The rear end of a small motor must be closed by a part that also carries the shaft's rear bearing, a brake and four standoffs for a circuit board. From the motor body's open face, z = 0 and up into the motor, the bore is 32 across and the windings begin at z = 2; M2.5 screws pass at 19 from the axis on the diagonals, and three leads come down near x = 19.5. The bearing is 9 across and 4 wide, with a 0.5 wave washer behind it; the brake uses three M2 screws at 11.5 from the axis (60°, 180°, 300°) that reach 5 into the cap, the standoffs have 3 mm M2.5 studs at 19 from the axis, 67.5° either side of +x and of -x, and everything must pass a 45 mm opening. Yearly number: 600.

Bearing, washer and a 1 mm lip to hold them need 5.5 of depth. A 4 mm flange and a 1.5 spigot give exactly that, and the spigot stops 0.5 short of the windings. Spigot and bearing seat are turned in one chucking, so the rear bearing lines up with the motor's bore.

The seat is 9.01, a sliding fit. The outer ring can then move under the wave washer, which takes the end play out of both bearings.

The flange is 44 across and passes the opening. Its 4 mm hold the standoffs' studs in through threads, and the brake's screws end within the 5.5 under the spigot. A notch 6 wide, open to the rim from x = 17, lets the leads drop straight through. 6061 is light and strong enough for these short threads.

The model, in CadQuery:

```python
"""Motor cap. Origin in the middle of the face that carries the brake."""

import math
import cadquery as cq

CLEAR = {2: 2.4, 2.5: 2.9, 3: 3.4, 6: 6.6}
EDGE = 0.3  # broken edges and small lead-ins
PLAY = 0.05  # of pilots, taken off the inner part
FLANGE_D = 44
BOLT_R = 19
SPIGOT_H = 1.5
SHAFT_HOLE_D = 7
STATOR_D = 32
FLOATING_FIT = 0.01  # the rear outer ring slides in its seat above the wave washer
BEARING_D = 9
BEARING_W = 4
WAVE_T = 0.5
REAR_SEAT_D = BEARING_D + FLOATING_FIT
CAP_T = 4
LEAD_NOTCH_W = 6
LEAD_NOTCH_X = 17
BRAKE_BOLT_R = 11.5
STANDOFF_ANGLE = 67.5


def polar(r, *angles):
    return [(r * math.cos(math.radians(a)), r * math.sin(math.radians(a))) for a in angles]


MOTOR_SCREWS = polar(BOLT_R, *range(45, 360, 90))
BRAKE_SCREWS = polar(BRAKE_BOLT_R, 60, 180, 300)
BOARD_SCREWS = polar(BOLT_R, STANDOFF_ANGLE, 180 + STANDOFF_ANGLE)
COVER_SCREWS = polar(BOLT_R, -STANDOFF_ANGLE, 180 - STANDOFF_ANGLE)
STANDOFFS = BOARD_SCREWS + COVER_SCREWS

top, spigot = CAP_T + SPIGOT_H, STATOR_D - PLAY
cap = (
    cq.Workplane("XY")
    .circle(FLANGE_D / 2)
    .extrude(CAP_T)
    .faces(">Z")
    .workplane()
    .circle(spigot / 2)
    .extrude(SPIGOT_H)
    .faces(">Z")
    .workplane()
    .cboreHole(SHAFT_HOLE_D, REAR_SEAT_D, BEARING_W + WAVE_T)
    .edges("%CIRCLE")
    .filter(lambda e: e.Center().z > top - 0.01 or e.radius() > FLANGE_D / 2 - 0.01)
    .chamfer(EDGE)
)
for spots, d in ((MOTOR_SCREWS, CLEAR[2.5]), (STANDOFFS, 2.5), (BRAKE_SCREWS, 2)):
    cap = cap.cut(cq.Workplane("XY").pushPoints(spots).circle(d / 2).extrude(top))

lead_notch = (
    cq.Workplane("XY")
    .center(LEAD_NOTCH_X + LEAD_NOTCH_W, 0)
    .slot2D(2 * LEAD_NOTCH_W, LEAD_NOTCH_W)
    .extrude(CAP_T)
)

result = cap.cut(lead_notch)
```
